- Keeps a bolt from crushing the hollow side rail to which a battery tray is fixed.
- The rail is a 50 mm square steel tube with 3 mm walls.
- Datum: the rail's outer face. The tray's 3 mm wall must lie flat on it.
- An M8 bolt crosses the rail at right angles, with its nut on the far side.
- Clamping force: 15 kN.
- Besides the nut, up to 10 mm is free beyond the rail's far face.
- The rail is coated after all welding, and water must not collect in it.
- 120 a year.

The clamping force should run straight from tray to nut, without bending the rail's thin walls. A sawn piece of S355 tube does that: 14 mm outside with a 2.5 mm wall. Its section is 90 mm², so 15 kN gives 166 MPa, less than half of the steel's yield strength.

The bore is 9 mm, which passes an M8 bolt with room for coating and a little misalignment. A small outside diameter also keeps the holes in the rail small.

At 54 mm long, the sleeve sits flush with the outer face, where the tray needs a flat seat, and stands 4 mm proud on the far side. There it takes a weld bead round its outside, and the nut bears on its end above the bead. Both ends are plain saw cuts, tumbled to remove the burr.

The flush end has no bead. The rail's hole is 14.25 mm wide, which leaves a gap of about 0.1 mm round the sleeve. Left open, it lets water creep in behind the tray and collect in the rail. After coating, brushable polyurethane seam sealer is therefore worked into the gap all round and wiped flush, so that the tray's wall still lies flat. It sets before the tray is bolted on.

CAD program (OpenSCAD, mm):

```openscad
// Tray sleeve. Its flush end, at z = 0, is sealed into the rail after coating.

$fn = 96;

TUBE = 50;
TRAY_SLEEVE = 14;
CRUSH_WALL = 2.5;
CRUSH_L = TUBE + 4;

eps = 0.01;

d = TRAY_SLEEVE;
wall = CRUSH_WALL;
length = CRUSH_L;

difference() {
    cylinder(d = d, h = length);
    translate([0, 0, -eps])
        cylinder(d = d - 2 * wall, h = length + 2 * eps);
}
```
